A trailer's lifting lid, about 2.5 m long, needs a stiff lower edge along each side.

Distances run back from the hinge axis, and inboard from the inner face of the lid's side sheet.
- The side sheet, 1.5 mm thick and 278 mm deep, is bonded and riveted to this edge.
- End panels are at 7.5 and 2,477.5 mm; cross members join the inner face there.
- A foam seal is stuck underneath, 10.5 to 24.5 mm inboard.
- A gas strut's lug, 8 mm thick and 360 mm long, is welded on top, 16 to 24 mm inboard, centred at 753 mm. It pushes with up to 800 N.
- A lock with a 19 mm threaded body passes through at 2,110 mm, 20 mm above the underside. It clamps at most 27 mm including the sheet, and pulls with about 150 N. Its nut is 22 mm across flats.
- Outdoors, 50 a year.

Everything here acts on a straight line, so a stock box section cut to 2,470 mm does the work. I choose 6063-T6, which welds well and is sold as box tube.

The width comes from the seal and the lock. The foam needs support out to 24.5 mm, and the lock can clamp 25.5 mm besides the sheet, so 25 mm suits both. That also puts the tube's inner wall under the edge of the strut's lug, so the push goes into an upright wall and not only into the middle of a thin one.

A height of 40 mm centres the lock and gives its nut a full flat face. The wall is 1.5 mm: the deep side sheet carries the long bending, and the tube keeps its lower edge straight.

Four 5 mm rivet holes at 650 mm pitch and one 19.5 mm lock hole go through both walls. They are symmetrical about mid-height, so one part fits either side.

CAD program (FreeCAD, mm):

```python
"""Long rim. The hinge axis is at y = 0 and the rim runs back toward -y; x and z start from the middle of its width and height."""

import FreeCAD as App
import Part
from FreeCAD import Vector

RIVET_HOLE = 5
KNUCKLE = 6
LID_T = 1.5
LID_LENGTH = 2470
LID_FRONT = -KNUCKLE - LID_T
LID_REAR = LID_FRONT - LID_LENGTH
RIM_W, RIM_H = 25, 40
RIM_RIVET_Y = (-300, -950, -1600, -2250)
HOOK_Y = -2110
LOCK_HOLE = 19.5
X = Vector(1, 0, 0)


def box_tube(w, h, wall, span):
    length = span[1] - span[0]
    outer = Part.makeBox(w, length, h, Vector(-w / 2, span[0], -h / 2))
    inner = Part.makeBox(w - 2 * wall, length, h - 2 * wall, Vector(-w / 2 + wall, span[0], -h / 2 + wall))
    return outer.cut(inner)


def hole(y, d):
    return Part.makeCylinder(d / 2, 2 * RIM_W, Vector(-RIM_W, y, 0), X)


rim = box_tube(RIM_W, RIM_H, LID_T, (LID_REAR, LID_FRONT))
rim = rim.cut([hole(y, RIVET_HOLE) for y in RIM_RIVET_Y])
rim = rim.cut(hole(HOOK_Y, LOCK_HOLE))

result = rim
Part.show(result)
```
